A spring balancer pulls on a robot's lower arm through a 50 mm rod. Your part joins the end of the rod to a pin on the arm. All sizes are from the pin's centre.

On the pin sits a spherical roller bearing, 80 outside and 23 wide, in the middle of a slot 60 wide. The slot is cleared to a radius of 57 round the pin. The rod ends in a shoulder with an M30x2 thread that reaches 28 beyond it. It is pushed through its guide bush from behind, so the joint with your part must be made afterwards. At the shortest stroke the balancer's nose comes within 94 of the pin's centre.

The pull swings between 16 and 32 kN, for some two million strokes, and never reverses. Make 300 a year.

The head has to house an 80 mm bearing inside a radius of 57. I take a radius of 52, which leaves 12 mm of wall round the seat and 5 mm to the slot. The thickness of 45 leaves 7.5 on each side.

The seat is bored 0.04 tight from one side, down to a shoulder with a 72 mm opening, so the bearing ends up in the middle. Across the pin the two sides measure 2 × (12 × 34 + 16 × 11) = 1,168 mm², and 32 kN gives 27 MPa on average.

The shank ends 90 from the centre, short of the balancer's nose. That length holds the M30x2 thread, 32 deep, and leaves 14 mm of solid metal before the bearing. The neck is 48 wide, which is 22 MPa round the thread, and 22 mm hollows blend it into the head, because the load pulses.

It is milled from 42CrMo4 and painted.

The model, in build123d:

```python
"""Rod eye."""

import math
from collections import namedtuple
from build123d import *

LEAD_IN = 1
RING_GRIP = 0.04  # comes off the seat of a bearing's outer ring
PITCH = {3: 0.5, 4: 0.7, 5: 0.8, 6: 1, 8: 1.25, 10: 1.5, 12: 1.75, 16: 2, 20: 2.5, 24: 3}
CENTRE = (0, 0)
Bore = namedtuple("Bore", "side at d floor top core mouth", defaults=(0, None))  # core: diameter left standing; mouth: level of a seat's lead-in
Flat = namedtuple("Flat", "side box floor top corner turn", defaults=(11, 0))
Holes = namedtuple("Holes", "side at d top depth kind pitch", defaults=("drill", None))  # kind: drill, tap, ream, flat, pin (blind, reamed in a jig)


def polar(radius, angle, about=CENTRE):
    return about[0] + radius * math.cos(math.radians(angle)), about[1] + radius * math.sin(math.radians(angle))


def xyz(axis, at, level):
    return {"x": (level, at[0], at[1]), "y": (at[0], level, at[1]), "z": (at[0], at[1], level)}[axis[-1]]


def sense(side):
    return -1 if side[0] == "-" else 1


def corners(points):
    """An outline from its corners (a, b) or (a, b, radius), as the circles that it wraps."""
    circles = []
    for before, here, after in zip([points[-1], *points], points, [*points[1:], points[0]]):
        corner, radius = Vector(*here[:2]), here[2] if len(here) > 2 else 0
        back, on = (Vector(*before[:2]) - corner).normalized(), (Vector(*after[:2]) - corner).normalized()
        turn = on.cross(back).Z
        centre = corner + (back + on) * (radius / abs(turn)) if radius else corner
        circles.append((centre.X, centre.Y, math.copysign(radius, turn)))
    return circles


def box(a0, a1, b0, b1, radius=0):
    return corners([(a0, b0, radius), (a1, b0, radius), (a1, b1, radius), (a0, b1, radius)])


def sketch(outline, place):
    """The face inside a belt of lines and arcs round circles (a, b, radius); a negative radius is a hollow corner."""
    pairs = list(zip(outline, [*outline[1:], outline[0]]))
    normals = [math.degrees(math.atan2(q[1] - p[1], q[0] - p[0]) - math.acos((p[2] - q[2]) / math.dist(p[:2], q[:2]))) for p, q in pairs]
    edges = []
    for (p, q), arrive, leave in zip(pairs, [normals[-1], *normals], normals):
        if p[2]:
            sweep_angle = (leave - arrive) % 360 - (360 if p[2] < 0 else 0)
            edges.append(Edge.make_three_point_arc(*(place(polar(p[2], arrive + sweep_angle * k / 2, p)) for k in range(3))))
        edges.append(Edge.make_line(place(polar(p[2], leave, p)), place(polar(q[2], leave, q))))
    return Face(Wire(edges))


def section(axis, outline, level):
    return sketch(outline, lambda at: xyz(axis, at, level))


def prism(axis, outline, start, end, mode=Mode.ADD):
    return extrude(section(axis, outline, start), abs(end - start), dir=xyz(axis, CENTRE, math.copysign(1, end - start)), mode=mode)


def revolved(axis, profile, at=CENTRE, mode=Mode.ADD):
    """A profile of (radius, level[, corner radius]) turned about an axis."""
    face = sketch(corners(profile), lambda p: xyz(axis, (at[0], at[1] - p[0]), p[1]))
    return revolve(face, Axis(xyz(axis, at, 0), xyz(axis, CENTRE, 1)), mode=mode)


def tap_drill(holes):
    """Diameter and depth of the hole under a thread."""
    pitch = holes.pitch or PITCH[holes.d]
    return holes.d - pitch, holes.depth + 2 * pitch


def reamer_drill(holes):
    return round(holes.d - 0.3, 2), holes.depth + 1


def flat_outline(flat):
    middle = (sum(flat.box[:2]) / 2, sum(flat.box[2:]) / 2)
    return [(*polar(b - middle[1], flat.turn + 90, polar(a - middle[0], flat.turn, middle)), radius) for a, b, radius in box(*flat.box, flat.corner)]


def bore_profile(bore):
    out, wall = sense(bore.side), bore.d / 2
    if bore.mouth is None:
        upper = [(wall, bore.top), (bore.core / 2, bore.top)]
    else:
        upper = [(wall, bore.mouth - out * LEAD_IN), (wall + 2 * LEAD_IN, bore.mouth + out * LEAD_IN), (bore.core / 2, bore.mouth + out * LEAD_IN)]
    return [(bore.core / 2, bore.floor), (wall, bore.floor), *upper]


def hole_profile(holes):
    profile = [(0, holes.top)]
    for d, depth in [(holes.d, holes.depth)] + ([tap_drill(holes)] if holes.kind == "tap" else [reamer_drill(holes)] if holes.kind == "ream" else []):
        profile += [(d / 2, profile[-1][1]), (d / 2, holes.top - sense(holes.side) * depth)]
    return [*profile, (0, profile[-1][1] - sense(holes.side) * 0.3 * holes.d * (holes.kind == "pin"))]


def machine(cuts):
    """Faces and bores first, then the holes."""
    faces = [prism(cut.side, flat_outline(cut), cut.floor, cut.top, Mode.PRIVATE) for cut in cuts if isinstance(cut, Flat)]
    bores = [revolved(cut.side, bore_profile(cut), cut.at, Mode.PRIVATE) for cut in cuts if isinstance(cut, Bore)]
    holes = [revolved(cut.side, hole_profile(cut), at, Mode.PRIVATE) for cut in cuts if isinstance(cut, Holes) for at in cut.at]
    for features in (faces + bores, holes):
        if features:
            add(features, mode=Mode.SUBTRACT)


Bearing = namedtuple("Bearing", "name kind bore outer width grams")
EYE_BEARING = Bearing("Eye bearing", "sealed spherical roller bearing 22208", 40, 80, 23, 520)
EYE_SHANK = 90
EYE_HALF = 22.5
EYE_OUTLINE = [(0, 0, 52), (-66, 46, -22), (-EYE_SHANK, 24, 0), (-EYE_SHANK, -24, 0), (-66, -46, -22)]
EYE_CUTS = [Bore("+z", CENTRE, 72, -EYE_HALF - 1, EYE_HALF), Bore("+z", CENTRE, EYE_BEARING.outer - RING_GRIP, -EYE_BEARING.width / 2, EYE_HALF, mouth=EYE_HALF), Holes("-x", [CENTRE], 30, -EYE_SHANK, 32, "tap", 2)]


def eye_blank():
    with BuildPart() as eye:
        prism("z", EYE_OUTLINE, -EYE_HALF, EYE_HALF)
    return eye.part


blank = eye_blank()
cuts = EYE_CUTS

with BuildPart() as piece:
    add(blank)
    machine(cuts)

result = piece.part
```
